Wind pushes each blade of a 15 m turbine rotor backward. Behind every blade arm, a stiffener must carry that bending from the arm into the rear of the steel hub.

Datum: the point where the blade axes meet; distances are given rearward, and outward from the rotor's axis.

- Arm: 170 mm tube, so its rear side lies 85 mm back. It is free up to 394 mm out, where a collar's fillet starts.
- Hub body: 300 mm diameter, ending in a plate whose rear face is 125 mm back. The weld round the plate's edge must stay clear.
- Neck: 170 mm diameter, from 125 to 260 mm back.
- Flange: 265 mm diameter, front face 260 mm back. M16 screws sit on its 220 mm circle, 15° to each side of the stiffener, and need a socket.
- Load: 3.3 kN of thrust about 5 m out, 17 kNm.
- Outdoors; 36 a year.

A flat plate in the plane of the bending is the stiffest simple link between arm, neck and flange. I cut it by laser from 20 mm S355, which welds well to the rest of the hub, and it is painted with it.

It runs along the arm from 162 to 387 mm out, and stops 7 mm short of the collar's fillet. From there its rear edge slopes to the flange, which it meets up to 127 mm out. The plate is thus only 20 mm wide at its tip and deepens toward the hub, as the bending moment grows.

It passes over the hub body with a gap of 12 mm, so the weld round the rear plate's edge runs on beneath it. Two 10 mm corner cuts clear the welds at the ends of the neck.

The thickness is limited by the flange screws. Their axes lie 28 mm to each side (110 × sin 15°), which leaves 18 mm from axis to plate for the socket.

CAD program (build123d, mm):

```python
"""Hub gusset."""

from build123d import *

BLADE_Y = 1355
GEAR_Y = 868
SHAFT_FLANGE = (182, 207)
BARREL_D = 300
BARREL = (-100, 110)
HUB_NECK_D, HUB_PLATE_T, HUB_FLANGE_T, GUSSET_T = 170, 25, 20, 20
HUB_FACE = GEAR_Y + SHAFT_FLANGE[1] - BLADE_Y
ARM_D = 170
ARM = (120, 425)


def outline(points, plane=Plane.XY):
    with BuildSketch(plane, mode=Mode.PRIVATE) as sketch:
        turning = sum(a[0] * b[1] - a[1] * b[0] for a, b in zip(points, [*points[1:], points[0]]))
        Polygon(*(points if turning > 0 else points[::-1]), align=None)
    return sketch.sketch


NECK_START = HUB_FACE + HUB_FLANGE_T
NECK_END = BARREL[0] - HUB_PLATE_T

neck, barrel, arm, top = HUB_NECK_D / 2, BARREL_D / 2, -ARM_D / 2, ARM[1] - 38
with BuildPart() as gusset:
    points = [(NECK_START, neck + 10), (NECK_START + 10, neck), (NECK_END - 10, neck), (NECK_END, neck + 10), (NECK_END, barrel + 12), (arm, barrel + 12), (arm, top), (arm - 20, top), (NECK_START, neck + 42)]
    extrude(outline(points, Plane.YZ), GUSSET_T / 2, both=True)

result = gusset.part
```
